This shelf carries a vertical spindle that turns a ship model. The datum is the spindle's axis and the shelf's underside. It slides in from the front, on pins, between two side plates 216 mm apart, until it meets a plate 110 mm behind the axis. M5 screws come through the sides at 85 mm in front, 0 and 85 mm behind, 5 mm above the datum. From below comes the bearing housing: a 186 mm flange, eight M6 bolts on 166 mm, and a spigot of 129.8 mm, 2.5 mm high. A lip seal of 62 × 7 mm round the spindle's neck belongs in the shelf. So do three M6 screws of a stop ring, on an 86 mm circle inside the spigot, one straight in front of the axis and one 40° to either side, and a cable grommet for a 12 mm hole near the rear. The load is 210 N downward and a tipping moment of 115 N m. Spray comes from below. The carriage, this shelf with it, is earthed through its joints. Five a year.

Spigot and seal set the thickness. A recess of 130 mm, 3 mm deep, centres the housing, and the seal needs 7 mm above it, so the shelf is 10 mm thick. The stop ring's M6 threads go through the same 7 mm.

On a 166 mm circle, 115 N m pulls the worst of eight bolts with 4 × 115 / (8 × 0.166), about 350 N. That is light for an M6.

I mill it from 6061 tooling plate with the underside up, so recess and seal bore are cut in one set-up and share an axis. The side threads are then cut in a jig, and the shelf is anodised. Its threads and joint faces, which are the two sides and the underside where the flange sits, are masked for that, so that the earth path stays bare metal.

It is 215.9 mm wide, 0.1 less than its gap, and the rear corners have 1 mm chamfers to lead it in. At 220 mm long it reaches as far in front of the axis as behind. The cable hole sits 97 mm behind and, seen from the front, 40 mm to the left. That is 105 mm from the axis, so its edge stays 6 mm outside the housing's flange.

The model, in CadQuery:

```python
"""Lower shelf."""

import math
import cadquery as cq

PITCH = {3: 0.5, 4: 0.7, 5: 0.8, 6: 1, 8: 1.25, 10: 1.5, 12: 1}  # M12 is a fine thread
CLEAR = {3: 3.4, 4: 4.5, 5: 5.5, 6: 6.6, 8: 9, 10: 11}
LEAD_IN = 0.3
PLATE_W = 216
SHELF_L = 220
SHELF_T = 10
SHELF_SCREWS = (-85, 0, 85)
SHELF_PLAY = 0.1
SHELF_CABLE_HOLE, GROMMET_D, SHELF_BORE, SHELF_RECESS = (-40, 97), 12, 62, 3
HOUSING_BOLT_CIRCLE = 166
HOUSING_PILOT = 130
YAW_STOP_CIRCLE = 86


def polar(radius, angle):
    return radius * math.cos(math.radians(angle)), radius * math.sin(math.radians(angle))


def circle_of(d, count, start=0):
    return [polar(d / 2, start + 360 * k / count) for k in range(count)]


HOUSING_BOLTS = circle_of(HOUSING_BOLT_CIRCLE, 8)
YAW_STOP_SCREWS = [polar(YAW_STOP_CIRCLE / 2, a) for a in (-130, -90, -50)]


def tap(part, face, points, d, depth):
    """A blind thread, drilled three pitches deeper."""
    return (
        part.faces(face)
        .workplane(origin=(0, 0, SHELF_T / 2))
        .pushPoints(points)
        .hole(d, depth)
        .pushPoints(points)
        .hole(round(d - PITCH[d], 1), depth + 3 * PITCH[d])
    )


width = PLATE_W - SHELF_PLAY
part = (
    cq.Workplane("XY")
    .box(width, SHELF_L, SHELF_T, centered=(True, True, False))
    .edges("|Z and >Y")
    .chamfer(1)
)

# bore and recess, each with a lead-in at its lower mouth
part = (
    part.faces("<Z")
    .workplane(origin=(0, 0, 0))
    .cboreHole(SHELF_BORE, HOUSING_PILOT, SHELF_RECESS)
)
part = part.faces("<Z").edges("%CIRCLE").chamfer(LEAD_IN)
part = part.edges(cq.selectors.NearestToPointSelector((0, 0, SHELF_RECESS))).chamfer(LEAD_IN)

part = (
    part.faces(">Z")
    .workplane(origin=(0, 0, 0))
    .pushPoints(HOUSING_BOLTS)
    .hole(CLEAR[6])
    .pushPoints([SHELF_CABLE_HOLE])
    .hole(GROMMET_D)
    .pushPoints(YAW_STOP_SCREWS)
    .hole(6)
)

for side in ("<X", ">X"):
    part = tap(part, side, [(y, 0) for y in SHELF_SCREWS], 5, 10)

result = part
```
